Between races the camera lens of a small quadcopter needs a cover against dust and scratches. The lens head is a plain cylinder, 13 mm in diameter and 8.7 mm long, with a raised rim round recessed glass. The cover must go on and off by hand, stay on in a transport case, and neither mark the lens nor turn it in its focusing thread. The makers need 500 a year at very low cost.

A soft push-on cup holds by its own stretch, so it needs no catch and can't scratch. It is moulded in TPE, which is elastic enough to be stripped off the core.

The inside is 7 mm deep, so it covers most of the 8.7 mm head and its floor stops on the rim, off the glass. The bore runs from 12.8 mm at the mouth to 12.7 at the floor: 0.2 to 0.3 mm smaller than the lens, a light grip that a straight pull overcomes without twisting. That taper is also the 0.5 degree draft.

Outside, the cap is 15 mm at the mouth and 8 mm high, with 0.9 degrees of draft, so the wall stays close to 1 mm all over and cools evenly. A 0.3 mm chamfer inside the mouth guides it on to the lens, and the closed end has a 1 mm rounded edge.

CAD program (CadQuery, mm):

```python
"""Lens cap. Its mouth lies on z = 0. The bore narrows to grip the 13 mm head of an M12 lens."""

import math
import cadquery as cq

LEAD_IN = 0.3
DRAFT = 0.5
LENS_D = 13
CAP_D, CAP_H, CAP_T, CAP_EDGE, CAP_GRIP = 15, 8, 1, 1, 0.3

depth = CAP_H - CAP_T
taper = depth * math.tan(math.radians(DRAFT))
cap = (
    cq.Workplane("XZ")
    .polyline([
        (0, depth),
        ((LENS_D - CAP_GRIP) / 2, depth),
        ((LENS_D - CAP_GRIP) / 2 + taper, 0),
        (CAP_D / 2, 0),
        (CAP_D / 2 - 2 * taper, CAP_H),
        (0, CAP_H),
    ])
    .close()
    .revolve(360, (0, 0, 0), (0, 1, 0))
    .faces(">Z").edges().fillet(CAP_EDGE)
    .faces("<Z").edges(cq.selectors.RadiusNthSelector(0)).chamfer(LEAD_IN)
)

result = cap
```
